The ball and its upper seat are held in the valve body by this bush, which is also the valve's outlet. Heights are from the ball's centre.

Body: bore 14.8 up to 7.1, then 16.2 up to 8.9, widening to 17; M18 x 1 thread from 11 to 19.9; then a recess 19.4 across up to the body's top at 21.5. An O-ring 14.5 x 1 seals on the step at 7.1.

Seat: 12.6 across, a press fit in 12.5, its back exactly at 7.2 and its front at 4.6.

Outlet: a bought fitting with a G1/4 thread 7 long, tightened to 12 N m, sealing by an O-ring on a flat face out to 15.8 across. Fitting and unfitting it must never disturb the seat.

Keep the passage above 8. Glycol and water at 65 °C, tested at 16 bar. 18,000 a year.

The seat's position must not depend on feel. So the bush has a head, 19.2 x 1.6, that lands on the body's shoulder at 19.9, and the seat pocket is cut in the same chucking as the head. It is turned from 316.

It is tightened to 20 N m with thread glue, so the fitting's 12 N m can't move it. The pull is about 20,000/(0.2 x 18) = 5.6 kN. At the thread relief, 16.6 outside and 13.16 inside, that makes 69 MPa.

The nose is 14.6 across and leaves the O-ring a gap of 0.8, a 20% squeeze. Above the ring a 16.1 pilot guides the bush in the bore.

The G1/4 port is 10.5 deep with 9 of thread, enough for the fitting's 7. Below it a broached hexagon, 9 across flats and 3.8 long, takes the key from the outlet side. It stays wider than the 8 passage, so the tool's socket costs no flow.

The model, in CadQuery:

```python
"""Bush. Its head is tightened on the body's shoulder at 20 N m, with thread glue, and so sets the seats; a fitting takes 12 N m.
z points to the outlet and starts 9.5 below the ball's centre."""

import math

import cadquery as cq

G_D = 13.16
G_CORE = 11.8
BODY_H = 31
BALL_Z = 9.5
SEAT_BACK = 7.2
POCKET_AT = 4.8
POCKET_D = 12.5
POCKET_LEAD = 0.2
SEAL_Z = 16.6
SEAL_H = 1.4
BUSH_D = 18
BUSH_THREAD_Z = 21.5
BUSH_RELIEF_D = 16.6
BUSH_RELIEF_H = 1.5
BUSH_LEAD = 0.6
NOSE_D = 14.6
PILOT_D = 16.1
BUSH_HEAD_D = 19.2
BUSH_HEAD_H = 1.6
BUSH_PORT_H, BUSH_TAP, KEY_AF = 10.5, 9, 9  # depth of its G1/4 port and thread; inner hexagon
HEAD_SEAT_Z = BODY_H - BUSH_HEAD_H


def rod(d, z0, z1):
    return cq.Workplane("XY", origin=(0, 0, z0)).circle(d / 2).extrude(z1 - z0)


bush = (
    rod(NOSE_D, BALL_Z + POCKET_AT, BODY_H)
    .union(rod(PILOT_D, SEAL_Z + SEAL_H, BUSH_THREAD_Z))
    .union(rod(BUSH_D, BUSH_THREAD_Z, HEAD_SEAT_Z - BUSH_RELIEF_H).faces("<Z").edges().chamfer(BUSH_LEAD))
    .union(rod(BUSH_RELIEF_D, HEAD_SEAT_Z - BUSH_RELIEF_H, HEAD_SEAT_Z))
    .union(rod(BUSH_HEAD_D, HEAD_SEAT_Z, BODY_H))
    .cut(rod(POCKET_D, BALL_Z, BALL_Z + SEAT_BACK))
)
bush = bush.faces("<Z").edges(cq.selectors.RadiusNthSelector(0)).chamfer(POCKET_LEAD)
bush = (
    bush.cut(rod(G_CORE, BODY_H - BUSH_PORT_H, BODY_H))
    .cut(rod(G_D, BODY_H - BUSH_TAP, BODY_H))  # G1/4 female
    .cut(cq.Workplane("XY").polygon(6, KEY_AF / math.cos(math.pi / 6)).extrude(BODY_H))
)

result = bush
```
